- Holds one folding arm of a six-rotor drone between two hub plates. Six per aircraft, 600 a year.
- Datum: the arm's axis at the hub's edge, x outward, z up.
- Plates, 2 mm thick: faces at z = −36 and +14. Both have 4.5 mm holes at x = −19.5 and reamed 3.1 mm holes at x = −26.5, y = ±16. The upper one is open 20.6 mm wide over the block.
- Arm: rises 5°. It swings down on a 6 mm cross pin, head 10 mm, at x = 5.9, z = −21.6. Its hinge with washers needs a gap of 25 mm. In flight its 36 mm round end bears on the block. Folded, its flat heel stops on the block, 8.5 mm behind the pin.
- Latch: 10 mm wide, on a 3 mm pin at x = −14, z = 23. Its 7 mm spring stands at x = −24 on z = 12.
- The arm's leads pass along the axis with their 16 × 8 mm plug.
- Load: 106 N upward, 473 mm out from the pin.
- Rain and mud.

The load makes 106 × 0.473 = 50 N m at the hinge. The arm's end meets a flat face, square to the arm, that reaches 18 mm above the axis. That is 40 mm above the pin, so face and pin each carry at least 1.25 kN. I mill the block from 7075 and anodise it.

- Two 7.5 mm cheeks hold the pin. The gap between them is closed above and behind, and no cutter can leave it sharp corners all round. So the two corners under the roof have a 1.5 mm radius, and a 3 mm cutter finishes them from the front; its end leaves the back wall square for the heel. The radius ends 8 mm above the pin, clear of the arm's 15 mm washers.
- At the plates the moment becomes about 1 kN each way. Two 3 mm dowels per plate take it, pressed 6 mm deep into seats reamed to 2.98. M4 screws in 9 mm threads only clamp.
- The plug measures 17.9 mm across its corners, so the cable way is 21 mm, with room for a rubber liner.
- A pocket from below leaves 8 mm side walls for the threads.
- A 20 mm wide head rises through the upper plate and carries the latch in a 10.2 mm slot. The spring's pocket is 8.5 mm, so that the spring can bow as the latch lifts.

CAD program (CadQuery, mm):

```python
"""Root block."""

import math
import cadquery as cq

PITCH = {2.5: 0.45, 3: 0.5, 4: 0.7, 5: 0.8}
RUN_OUT = 3  # pitches of drilled hole under a blind thread
DOWEL_IN = 6
BLOCK_DOWEL_SEAT = 2.98  # reamed undersize, so that it keeps its dowel
BELLY, PLATE, HUB_GAP = 484, 2, 50
FLOOR = BELLY + PLATE
CEILING = FLOOR + HUB_GAP
ROOT_Z = 522
RISE = 5
BLOCK_L, BLOCK_W, BLOCK_WALL, BLOCK_FRONT = 30, 40, 8, 9
BLOCK_SCREWS, BLOCK_DOWELS = ([(x, s * (BLOCK_W - BLOCK_WALL) / 2) for s in (1, -1)] for x in (-19.5, -26.5))  # the dowels carry the arm's moment into the plates
BLOCK_THREAD, BLOCK_BORE, BLOCK_ROOF = 9, 21, 10.5
BLOCK_WINDOW = (-19, -11.5, 14, 20)  # x, z, length, height
HEAD_W, HEAD_Z, EAR_R = 20, 18, 5.5
FOLD_PIN, FOLD_PIN_D, CHEEK_R = (4, -22), 6, 7.5  # x along the arm, z
KNUCKLE_W = 22
HEEL = 8.5
BRAKE_T = 1.5
CLEVIS_W = KNUCKLE_W + 2 * BRAKE_T
CLEVIS_R = 1.5  # under the gap's roof, for a 3 mm cutter from the front; it ends above the washers
PIN_HEAD = (10, 10)
BLEND_R = 6.5
LATCH_PIVOT = (-14, 23)
LATCH_W = 10
LATCH_PIN_D = 3
LATCH_SIDE_PLAY = 0.2
SPRING_X = -24
SPRING_SEATS = (12, 28)
SPRING_POCKET_D = 8.5  # in the block: room for the spring to bow as the latch lifts


def swing(u, v, angle):
    c, s = math.cos(math.radians(angle)), math.sin(math.radians(angle))
    return u * c - v * s, u * s + v * c


def drilled(d, points, z, depth):
    return cq.Workplane("XY", origin=(0, 0, z)).pushPoints(points).circle(d / 2).extrude(depth)


def tapped(d, points, z, way, depth):
    """A blind thread, and the drilled hole under it."""
    thread = drilled(d, points, z, way * depth)
    return thread.union(drilled(d - PITCH[d], points, z, way * (depth + RUN_OUT * PITCH[d])))


def reamed(d, points, z, way, depth):
    """A blind hole for a pin that goes in so deep, and the drilled hole under it."""
    seat = drilled(d, points, z, way * (depth + 1))
    return seat.union(drilled(d - 0.2, points, z, way * (depth + 2)))


def slab(xs, ys, zs):
    size = [abs(b - a) for a, b in (xs, ys, zs)]
    return cq.Workplane("XY").box(*size).translate((sum(xs) / 2, sum(ys) / 2, sum(zs) / 2))


def both(width):
    return -width / 2, width / 2


PIN_IN_ROOT = swing(*FOLD_PIN, RISE)
CLEVIS_BACK = PIN_IN_ROOT[0] - HEEL


def face(z):
    return -z * math.tan(math.radians(RISE)), z  # the arm's round end bears here under thrust


def make_root_block():
    bottom, shoulder = FLOOR - ROOT_Z, CEILING - ROOT_Z
    px, pz = PIN_IN_ROOT
    corner = face(pz + CHEEK_R)
    outline = [
        (-BLOCK_L, bottom),
        (CLEVIS_BACK, bottom),
        (px + 4, pz - CHEEK_R + 1.2),
        (px, pz + CHEEK_R),
        corner,
        face(HEAD_Z),
        (LATCH_PIVOT[0] + 4.2, LATCH_PIVOT[1] + 3.5),
        (LATCH_PIVOT[0] - 4.2, LATCH_PIVOT[1] + 3.5),
        (SPRING_X, HEAD_Z),
        (-BLOCK_L, HEAD_Z),
    ]
    profile = (
        cq.Sketch()
        .polygon(outline + outline[:1])
        .push([PIN_IN_ROOT])
        .circle(CHEEK_R)
        .push([LATCH_PIVOT])
        .circle(EAR_R)
        .reset()
        .clean()
    )
    body = (
        cq.Workplane("XZ", origin=(0, BLOCK_W / 2, 0))
        .placeSketch(profile)
        .extrude(BLOCK_W)
        .edges("|Y")
        .edges(cq.selectors.NearestToPointSelector((corner[0], 0, corner[1])))
        .fillet(1.6)
    )

    x, z, length, height = BLOCK_WINDOW
    window = cq.Workplane("XY").box(length, 2 * BLOCK_W, height).edges("|Y").fillet(4.5)
    body = body.cut(window.translate((x, 0, z)))

    for s in (1, -1):  # the head rises through the upper plate
        body = body.cut(slab((-BLOCK_L, 2), (s * HEAD_W / 2, s * BLOCK_W), (shoulder, 40)))
    body = body.cut(slab((-BLOCK_L, 2), both(LATCH_W + LATCH_SIDE_PLAY), (HEAD_Z, 40)))

    clevis = (
        cq.Workplane("YZ", origin=(CLEVIS_BACK, 0, bottom))
        .rect(CLEVIS_W, 2 * (pz + HEEL + 1 - bottom))
        .extrude(20 - CLEVIS_BACK)
        .edges("|X")
        .fillet(CLEVIS_R)
    )
    hollow = (
        cq.Workplane("XY", origin=(-BLOCK_L, 0, bottom))
        .rect(2 * (BLOCK_L - BLOCK_FRONT), BLOCK_W - 2 * BLOCK_WALL)
        .extrude(BLOCK_ROOF - bottom)
        .edges("|Z")
        .fillet(BLEND_R)
    )
    body = body.cut(clevis).cut(hollow)

    cable_way = cq.Workplane("YZ", origin=(5, 0, 0)).circle(BLOCK_BORE / 2).extrude(-(BLOCK_FRONT + BLEND_R + 5))
    body = body.cut(cable_way)
    body = body.cut(drilled(SPRING_POCKET_D, [(SPRING_X, 0)], HEAD_Z, SPRING_SEATS[0] - HEAD_Z))

    fold_pin = cq.Workplane("XZ", origin=(px, 0, pz)).circle(FOLD_PIN_D / 2).extrude(BLOCK_W)
    pin_head = cq.Workplane("XZ", origin=(px, BLOCK_W / 2, pz)).circle(PIN_HEAD[0] / 2).extrude(BLOCK_W / 2)
    lead_in = cq.Solid.makeCone(
        PIN_HEAD[0] / 2 + 0.3, PIN_HEAD[0] / 2, 0.3, cq.Vector(px, BLOCK_W / 2, pz), cq.Vector(0, -1, 0)
    )
    latch_pin = (
        cq.Workplane("XZ", origin=(LATCH_PIVOT[0], HEAD_W / 2, LATCH_PIVOT[1]))
        .circle(LATCH_PIN_D / 2)
        .extrude(HEAD_W)
    )
    body = body.cut(fold_pin).cut(pin_head).cut(cq.Workplane(obj=lead_in)).cut(latch_pin)

    for z, way in ((bottom, 1), (shoulder, -1)):
        body = body.cut(tapped(4, BLOCK_SCREWS, z, way, BLOCK_THREAD))
        body = body.cut(reamed(BLOCK_DOWEL_SEAT, BLOCK_DOWELS, z, way, DOWEL_IN))
    return body


result = make_root_block()
```
